- Keeps a small valve body from floating up out of its chamber in a siphon's foot.
- Datum: lower end face of the pump barrel, z = 0. The barrel has an 18 mm bore and 21 mm outside diameter.
- Seat for this piece: a recess in the ABS foot, 19.6 mm across, from z = 0 down to z = −1.3. The chamber below is 13 mm across.
- The valve body has three upright fins, 1.2 mm thick, reaching a radius of 6.1 mm. They must stop at z = −1.3, wherever the body sits in the chamber.
- Load: suction on the valve's 9 mm head, at most 1 bar, so about 6 N.
- Flow comes through a 7 mm throat and must not be choked here. An 8 mm brush must pass.
- Wet, food contact; 50,000 a year.

A plain flat ring does the whole job. The barrel's end covers it by 0.7 mm all round except at the gate's flat, so it is trapped once the barrel is in and needs no cement of its own.

It is 19.4 mm across, with 0.1 mm of play a side, and 1.3 mm thick, level with the recess. The 10 mm bore passes the brush and has 79 mm² of area, twice that of the 7 mm throat. The fins overlap the ring by 1.1 mm when centred. If the valve body slides fully to one side, more than half a millimetre is left.

ABS, the foot's own resin, saves stocking another. The ring is injection moulded at one thickness with a straight pull. A flat, 0.6 mm deep, is taken off the rim for the gate, so the gate's stub has 0.7 mm of room and cannot jam the ring in its recess.

CAD program (OpenSCAD, mm):

```openscad
// Retainer. Plain ring, trapped under the barrel's end. It stops the poppet's fins, and its bore lets a brush through.
// Here z = 0 is the ring's underside, which sits 1.3 mm below the barrel's end.

$fn = 96;

retainer_d = 19.4;
retainer_bore = 10;
retainer_t = 1.3;
gate_flat = 0.6;  // on the retainer's rim: keeps the gate's stub off the foot

module retainer() {
    linear_extrude(retainer_t)
        difference() {
            circle(d = retainer_d);
            circle(d = retainer_bore);
            translate([retainer_d / 2, 0])
                square([2 * gate_flat, retainer_d], center = true);
        }
}

retainer();
```
